Air valves on a robot's forearm sit in an open sheet-metal box, and the box needs a removable front that keeps hands and weld spatter off them. The box measures 245 by 125 mm outside, and its walls end 76.2 mm above its back, the datum. Each long wall has two 2.8 mm holes for 3.5 mm tapping screws, 102 mm either side of the middle and 71 mm above the back.

It may stand up to 85 mm above the back. It needn't be airtight, and it carries nothing but its own weight as the arm moves. A fitter takes it off with one screwdriver. 400 a year.

The screws are in the long walls, so the lid needs sides only there. I make it a shallow channel from 1.9 mm DC01 sheet: one laser-cut blank with two bends, no welding and no tooling of its own, which suits 400 a year.

The flat part is 245 mm long, like the box. The two flanges are 125 mm apart inside and lie against the outside of the walls. They are 17.8 mm deep overall, which covers the screw holes 9 mm below the lid's outer face with metal to spare round them. Four 4 mm holes let the tapping screws pass and draw the flanges onto the walls.

The lid's face stands 80 mm above the back. This leaves 1.9 mm above the wall tops, so that they clear the inside radius of the bends. The short ends stay flat, with that narrow gap. Tumbling breaks the edges, and the lid is painted.

The model, in CadQuery:

```python
"""Valve box lid, lying on its outer face: that face is z = 0, the flanges point up, and the box's back would be at z = 80."""

import cadquery as cq

VALVE_BOX_SIZE = (245, 125, 80)
VALVE_BOX_THICK = 1.9
LID_SCREWS = [(u, 9) for u in (-102, 102)]
LID_HALF = (VALVE_BOX_SIZE[0] / 2, VALVE_BOX_SIZE[1] / 2 - VALVE_BOX_THICK)

t, r = VALVE_BOX_THICK, VALVE_BOX_THICK
length = 14  # straight length of the flanges, bent up square

# Bent section, drawn across the lid
lid = (
    cq.Workplane("YZ")
    .moveTo(-LID_HALF[1], 0)
    .lineTo(LID_HALF[1], 0)
    .tangentArcPoint((t + r, t + r))
    .vLine(length)
    .hLine(-t)
    .vLine(-length)
    .tangentArcPoint((-r, -r))
    .hLineTo(-LID_HALF[1])
    .tangentArcPoint((-r, r))
    .vLine(length)
    .hLine(-t)
    .vLine(-length)
    .tangentArcPoint((t + r, -t - r))
    .close()
    .extrude(LID_HALF[0], both=True)
)

# Screw holes through both flanges
screws = (
    cq.Workplane("XZ")
    .pushPoints(LID_SCREWS)
    .circle(4 / 2)
    .extrude(VALVE_BOX_SIZE[1], both=True)
)

result = lid.cut(screws)
```
